Inside a musical jewelry box, a clockwork movement sits in its own compartment beside the jewelry well. This part divides the two and holds one side of the compartment's removable cover.

Datum: the back wall's inner face, the floor, and the edge of the space that the movement sweeps as it is fitted.

- It runs square to the back wall, within 15 mm of that swept edge, and must not enter the swept space.
- The front wall slants 25 degrees from parallel to the back wall and comes nearer on the movement's side. On a line 7 mm from the swept edge, it is 131.2 mm from the back wall.
- The cover's underside is 28.5 mm above the floor. The cover is 3 mm thick, with two 2 x 12 countersunk wood screws on that same line, 25.4 and 105.4 mm from the back wall.
- The floor may be grooved up to 2 mm deep. The part is glued to the floor and to the back wall.
- The box is turned over for winding, so the cover then hangs from its screws.
- 3,000 a year.

Two wood screws in the top edge set the thickness. A 12 mm strip, standing 1 mm clear of the movement's path, puts them on its centreline with 5 mm of wood on either side. Mahogany strip, sawn to length and drilled, is enough.

The height is 30.5 mm: 28.5 up to the cover and 2 in the floor's groove, which holds the foot against sideways knocks. The back end is square. The front end is mitred at 25 degrees to follow the wall, and the strip is 130.8 mm long on its centreline, 0.4 short, so that it drops in without forcing the walls apart.

The screws go 9 mm into the wood, so the 1.4 mm pilot holes are 10 deep. The edges are rounded to 1 mm.

The part in CadQuery (millimetres):

```python
"""Partition.

x runs along the strip from the middle of its length, with the back wall at +x and the movement on the +y side.
z = 0 is the strip's foot, 2 mm below the floor.
"""

import cadquery as cq
from math import cos, radians, tan

CASE_D = 128
WALL_H = 67
WALL, BACK_WALL = 8, 9
EASE = 1
FIT = 0.4
BULGE = 36
CROWN_R = 72
SWEEP = 25
BOARD_T = 7
FOOT_H = 20
WALL_Z = FOOT_H + BOARD_T
RIM_Z = WALL_Z + WALL_H
PILOT_D = 1.4
CLOTH = 0.5
TRAY_H = 30
TRAY_DROP = 3
SEAT_Z = RIM_Z - TRAY_DROP - TRAY_H
PARTITION_T = 12
PARTITION_X = -42
COVER_T = 3
COVER_PITCH = 80
COVER_PILOT_DEPTH = 10
COVER_Z = SEAT_Z - CLOTH - COVER_T
PARTITION_H = COVER_Z - WALL_Z


def flank_y(out, x):
    """y of the front wall's slanting stretch at x, `out` outside its outer face.

    Here x = 0 is the middle of the box and y = 0 the outside of the back wall.
    """
    return -CASE_D - BULGE + CROWN_R - (CROWN_R + out) / cos(radians(SWEEP)) + abs(x) * tan(radians(SWEEP))


def strip(length, thickness, height, mitre, ease=EASE):
    """A straight strip on edge, along x, square at +x, mitred at -x."""
    x, y = length / 2, thickness / 2
    skew = y * tan(radians(mitre))
    return (
        cq.Workplane("XY")
        .polyline([(-x - skew, -y), (x, -y), (x, y), (-x + skew, y)])
        .close()
        .extrude(height)
        .edges("|X")
        .fillet(ease)
    )


PARTITION_MID = PARTITION_X - PARTITION_T / 2
PARTITION_L = -flank_y(-WALL, PARTITION_MID) - BACK_WALL - FIT
PARTITION_PILOTS = [(s * COVER_PITCH / 2, 0) for s in (-1, 1)]

result = (
    strip(PARTITION_L, PARTITION_T, PARTITION_H, SWEEP)
    .faces(">Z")
    .workplane(origin=(0, 0, PARTITION_H))
    .pushPoints(PARTITION_PILOTS)
    .hole(PILOT_D, COVER_PILOT_DEPTH)
)
```
